Two motor drivers need a metal mount that carries their 11 W down to an aluminium plate. The plate closes a 70 x 112 mm window, with 3 mm corners, in a plastic box's floor. Take the window's middle and the plate's upper face as datum. Your part stands on that face, inside the window, whose rim is 5 mm high.

The drivers lie flat, end to end, 50 mm wide and 58 and 48 mm long. Each has a 3 mm thick ear on either side, with an M3 screw 29.5 mm from the centre line. The screws are at y = -25 for one driver and y = 31 for the other. No hole may go through the plate, because it is the box's seal. Drivers must be replaceable from above. We'll take 40 a year.

A solid block of 68 x 110 x 6 mm fills the window with 1 mm of play all round, and its 2 mm corners follow the window's. I cut it by laser from 6061-T6 plate, which conducts well and holds a thread. The 11 W drops only about 0.05 K across it.

Thermal epoxy bonds it to the plate, so no screw goes through the seal. The drivers go on top with heat paste and can be changed from above.

The 6 mm height does two things. It holds the drivers' undersides 1 mm above the window's rim, so the rim can't get in their way. It also lets an M3 x 8 screw pass a 3 mm ear and use 5 mm of thread, stopping 1 mm above the plate. The four M3 holes can therefore go right through the block, which makes them easy to tap.

The part in OpenSCAD (millimetres):

```openscad
// Heat block. Bonded to the heat plate's dry side with thermal epoxy; both drivers are screwed down on it with heat paste.
// The origin is the middle of the box's floor, level with the plate's upper face; the window's middle lies at SINK_AT.

$fn = 96;
eps = 0.01;

SINK_AT = [-40, -18];
SINK_WINDOW = [70, 112, 3];
SINK_BLOCK = 6;  // the drivers stand on a block in that window
SINK_PLAY = 1;
UNIT_EAR = 9;
DRIVERS = [  // centre and size of what is screwed to the heat block
    [[-40, -43], [50, 58, 24]],  // Travel driver
    [[-40, 13], [50, 48, 22]],   // Brush driver
];

module sink_window(grow = 0) {
    r = SINK_WINDOW[2] + grow;
    translate(SINK_AT)
        offset(r = r)
            square([SINK_WINDOW[0] + 2 * grow - 2 * r, SINK_WINDOW[1] + 2 * grow - 2 * r], center = true);
}

module driver_screws() {
    for (unit = DRIVERS, s = [-1, 1])
        translate(unit[0] + [s * (unit[1][0] + UNIT_EAR) / 2, 0])
            children();
}

difference() {
    linear_extrude(SINK_BLOCK)
        sink_window(-SINK_PLAY);
    driver_screws()
        translate([0, 0, -eps])
            cylinder(h = SINK_BLOCK + 2 * eps, r = 3 / 2);
}
```
